Skin for a wafer grinder's right front corner, between floor plate (z 113) and roof sheet (z 2098.1). Datum: middle of the front face at floor level, x right, y rearward, z up.

Outer planes are x 820 and y 0, with a 20 mm chamfer between them, as on roof and floor plate. At the side a sill begins at y 457. A post offers its face at x 795 from y 432, drilled for M4 at y 443, z 250, 1110 and 1968. A separate strip behind the front edge ties that edge to the frame.

Front panels end at x 557.5 and are pulled against this part, over 3 mm spacers, by M4 screws at y 12.5, z 320, 680, 1580 and 1900. A light curtain stands on the same edge: M4 at z 922.5 and 1422.5, lead at 1445.

On the front: four 22 mm buttons at x 721, z 1307 to 1517; a code reader at (718, 1037), two M4 on 40; its M12 gland at (718, 918).

No visible screws. Hand loads only. 40 a year.

One sheet makes the whole corner: 1.9 mm DC01, cut by laser and folded five times. Two 45° bends form the 20 mm chamfer, so it runs on from floor plate to roof without a joint.

At the side the sheet turns 25 mm inward and then 24 mm forward. That lip lies flat on the post's face at x 795. It has three M4 threads, so the screws come from inside the post and none shows.

The front edge turns in 25 mm at x 560.5, which leaves a 3 mm seam to the panels. This flange has four M4 threads for the panels' screws, two 4.5 mm holes for the light curtain and a 6.6 mm hole for its lead. In 1.9 mm sheet M4 has 2.7 turns, enough for skin that sees only hand loads.

The front has four 22.5 mm holes for the buttons, two of 4.5 mm for the reader's cup and one of 12.5 mm for its gland.

The model, in FreeCAD:

```python
"""Right corner cover."""

import FreeCAD as App
import Part
from FreeCAD import Vector
from math import sin, tan


def grid(us, vs):
    return [(u, v) for u in us for v in vs]


def pair(pitch, about=0):
    return about - pitch / 2, about + pitch / 2


METRIC = {4: 4.5, 6: 6.6}  # clearance hole diameters
HALF = 820
TOP = 2100
SHEET = 1.9
PAN = 25
SEAM, DOOR_GAP = 3, 4
CHAMFER = 20
SEAM_X = 559
COVER_Y = 457
FRONT_DOOR_Z = 1172.5
CURTAIN_LEAD_Z = 1445
PANEL_HOLE = 22.5
BUTTONS = grid([721], [1517 - 70 * k for k in range(4)])
READER, READER_GLAND = (718, 1037), (718, 918)
READER_HOLES = grid(pair(40), [0])
PANEL_Z = (250, 1110, 1968)
COVER_SCREW_Y = 443
LOWER_PANEL_Z, UPPER_PANEL_Z, CURTAIN_Z = (320, 680), (1580, 1900), pair(500, FRONT_DOOR_Z)
SOLE_TOP = 113
FRAME_X = HALF - PAN
RAIL_TOP = TOP - SHEET


def outline(z, points):
    """A face at height z, from corners given as (x, y, radius)."""
    corners = []
    for before, here, after in zip(points[-1:] + points[:-1], points, points[1:] + points[:1]):
        p, r = Vector(here[0], here[1], z), here[2]
        if r == 0:
            corners.append([p])
            continue
        a = (Vector(before[0], before[1], z) - p).normalize()
        b = (Vector(after[0], after[1], z) - p).normalize()
        half = a.getAngle(b) / 2
        middle = (a + b).normalize()
        corners.append([p + a * (r / tan(half)), p + middle * (r / sin(half) - r), p + b * (r / tan(half))])
    edges = []
    for corner, following in zip(corners, corners[1:] + corners[:1]):
        if len(corner) == 3:
            edges.append(Part.Arc(*corner).toShape())
        edges.append(Part.LineSegment(corner[-1], following[0]).toShape())
    return Part.Face(Part.Wire(edges))


def bore(axis, start, end, d, points):
    """Cylinders along X at (y, z) points, or along Y at (x, z) points."""
    if axis == "X":
        return [Part.makeCylinder(d / 2, end - start, Vector(start, u, v), Vector(1, 0, 0)) for u, v in points]
    return [Part.makeCylinder(d / 2, end - start, Vector(u, start, v), Vector(0, 1, 0)) for u, v in points]


def bent(line, t):
    """The section of sheet that lies left of a line with left turns, bent with an inside radius of one thickness."""
    points = [Vector(x, y, 0) for x, y in line]
    runs = [(b - a).normalize() for a, b in zip(points, points[1:])]
    near, far = [], []
    for p, a, b in zip(points, runs[:1] + runs, runs + runs[-1:]):
        q = p + Vector(-a.y - b.y, a.x + b.x, 0) * (t / (1 + a.dot(b)))
        radii = (2 * t, t) if a.cross(b).z > 1e-9 else (0, 0)
        near.append((p.x, p.y, radii[0]))
        far.append((q.x, q.y, radii[1]))
    return near + far[::-1]


def fold(start, end, line, t=SHEET):
    return outline(start, bent(line, t)).extrude(Vector(0, 0, end - start))


edge, seam = COVER_Y - DOOR_GAP / 2, SEAM_X + SEAM / 2
part = fold(SOLE_TOP, RAIL_TOP, [(seam, PAN), (seam, 0), (HALF - CHAMFER, 0), (HALF, CHAMFER), (HALF, edge), (FRAME_X, edge), (FRAME_X, edge - 24)])

holes = bore("X", FRAME_X, FRAME_X + SHEET, 4, grid([COVER_SCREW_Y], PANEL_Z))  # tapped M4
holes += bore("X", seam, seam + SHEET, 4, grid([PAN / 2], LOWER_PANEL_Z + UPPER_PANEL_Z))  # tapped M4
holes += bore("X", seam, seam + SHEET, METRIC[4], grid([PAN / 2], CURTAIN_Z))
holes += bore("X", seam, seam + SHEET, METRIC[6], [(PAN / 2, CURTAIN_LEAD_Z)])
holes += bore("Y", 0, SHEET, PANEL_HOLE, BUTTONS)
holes += bore("Y", 0, SHEET, 12.5, [READER_GLAND])
holes += bore("Y", 0, SHEET, METRIC[4], [(READER[0] + x, READER[1]) for x, _ in READER_HOLES])

result = part.cut(holes)
Part.show(result)
```
